The last link of a drone's gimbal joins a camera to its tilt motor. Zero is where the motor's axis meets its rotor face; x points to the camera's underside.

- Bolts to the rotor, 42 mm across, with four M3 screws on a 24 mm circle, at 45 degrees to x. A lead passes through the middle in a grommet for a 14 mm hole.
- The camera weighs 300 g and measures 56 mm across, 56 high and 84 long. Two M3 threads, 24 mm apart along its length, are in the middle of its underside.
- Its centre must lie on the motor's axis, so that the motor carries no weight.
- A fixed 5 mm pin runs parallel to the axis, 28 mm from it, at 92 degrees from x when the camera is level, anticlockwise as seen from the camera. It ends 3 mm past the rotor face. The part must meet it after turning 35 degrees anticlockwise and 95 clockwise.
- Shocks of 5 g; 20 a year.

One plate on the motor and one under the camera, square to each other, make an angle with a single fold. I laser cut it from 3 mm 5052-H32, which bends at a 3 mm inside radius without cracking, and make it 42 mm wide like the rotor.

The flange's face stands 28 mm from the motor's axis, half the camera's height, so the camera is centred on it. The camera screws sit 31 mm above the base, which leaves 3 mm between camera and base for the motor's screw heads.

At 5 g the camera pulls 15 N at 34 mm, or 0.5 N m. Where two motor screw holes cut the base to 35 x 3 mm, that is under 10 MPa.

The base's straight edge meets the pin at 35 degrees. For the other end an ear 10 mm wide reaches out to the pin's radius and meets it at 95. So both stops come with the blank and need no extra part. The free ends are rounded to 20 mm.

The part in FreeCAD (millimetres):

```python
"""Camera cradle."""

import math

import FreeCAD as App
import Part
from FreeCAD import Vector

CLEAR = {3: 3.4, 4: 4.5, 5: 5.5, 6: 6.6}  # clearance holes
GIMBAL_D = 42
GIMBAL_CIRCLE = 24
BRACKET_T, BRACKET_R = 3, 3
CRADLE = (28, 31)
BRACKET_PORT = 14
CAMERA_PITCH = 24
PIN_D = 5
PIN_R = 28
EAR_W = 10
TILT_STOPS = (-95, 35)  # the controller keeps 5 degrees short of these


def turned(point, angle):
    c, s = math.cos(math.radians(angle)), math.sin(math.radians(angle))
    return point[0] * c - point[1] * s, point[0] * s + point[1] * c


def ring(radius, count, start=0):
    return [turned((radius, 0), start + 360 / count * k) for k in range(count)]


def beside_pin(width):
    """The angle from a stop pin to the middle of an arm or ear that lies against it."""
    return math.degrees(math.asin((width + PIN_D) / 2 / PIN_R))


GIMBAL_HOLES = ring(GIMBAL_CIRCLE / 2, 4, 45)
MOTOR_SEAT = [(GIMBAL_HOLES, CLEAR[3]), ([(0, 0)], BRACKET_PORT)]
TILT_PIN = turned((PIN_R, 0), TILT_STOPS[1] + beside_pin(GIMBAL_D))
TILT_EAR = turned(TILT_PIN, beside_pin(EAR_W) - TILT_STOPS[0])


def slot(tip):
    """An ear from the origin to its tip, lying on XY."""
    tip = Vector(*tip, 0)
    along = Vector(tip).normalize() * (EAR_W / 2)
    side = Vector(-along.y, along.x, 0)
    wire = Part.Wire([
        Part.LineSegment(-side, tip - side).toShape(),
        Part.Arc(tip - side, tip + along, tip + side).toShape(),
        Part.LineSegment(tip + side, side).toShape(),
        Part.Arc(side, -along, -side).toShape(),
    ])
    return Part.Face(wire).extrude(Vector(0, 0, BRACKET_T))


def gimbal_bracket(reach, rise, *holes, base_holes=(), ears=()):
    """An angle that sits on a motor at the origin; holes: (points, d) in its flange, about the point that lies rise above the base; ears: the base's, then the flange's."""
    end = GIMBAL_D / 2
    back, top = reach + BRACKET_T, BRACKET_T + rise + end
    bend_x, bend_z = reach - BRACKET_R, BRACKET_T + BRACKET_R
    outer, inner = BRACKET_R + BRACKET_T, BRACKET_R
    c = math.sqrt(0.5)

    def at(x, z):
        return Vector(x, -end, z)

    profile = Part.Wire([
        Part.LineSegment(at(-end, 0), at(bend_x, 0)).toShape(),
        Part.Arc(at(bend_x, 0), at(bend_x + outer * c, bend_z - outer * c), at(back, bend_z)).toShape(),
        Part.LineSegment(at(back, bend_z), at(back, top)).toShape(),
        Part.LineSegment(at(back, top), at(reach, top)).toShape(),
        Part.LineSegment(at(reach, top), at(reach, bend_z)).toShape(),
        Part.Arc(at(reach, bend_z), at(bend_x + inner * c, bend_z - inner * c), at(bend_x, BRACKET_T)).toShape(),
        Part.LineSegment(at(bend_x, BRACKET_T), at(-end, BRACKET_T)).toShape(),
        Part.LineSegment(at(-end, BRACKET_T), at(-end, 0)).toShape(),
    ])
    bracket = Part.Face(profile).extrude(Vector(0, 2 * end, 0))

    # the corners at the free ends of the base and the flange
    corners = [
        e for e in bracket.Edges
        if abs(abs(e.CenterOfMass.y) - end) < 1e-3
        and (abs(e.CenterOfMass.x + end) < 1e-3 or abs(e.CenterOfMass.z - top) < 1e-3)
    ]
    bracket = bracket.makeFillet(end - 1, corners)

    base = App.Placement()
    flange = App.Placement(
        Vector(reach, 0, BRACKET_T + rise),
        App.Rotation(Vector(0, 1, 0), Vector(0, 0, 1), Vector(1, 0, 0)),
    )
    for face, tip in zip((base, flange), ears):
        bracket = bracket.fuse(slot(tip).transformed(face.toMatrix())).removeSplitter()

    for face, groups in ((base, (*MOTOR_SEAT, *base_holes)), (flange, holes)):
        normal = face.Rotation.multVec(Vector(0, 0, 1))
        for points, d in groups:
            for p in points:
                start = face.multVec(Vector(*p, -1))
                bracket = bracket.cut(Part.makeCylinder(d / 2, BRACKET_T + 2, start, normal))
    return bracket


result = gimbal_bracket(*CRADLE, (ring(CAMERA_PITCH / 2, 2), CLEAR[3]), ears=(TILT_EAR,))
Part.show(result)
```
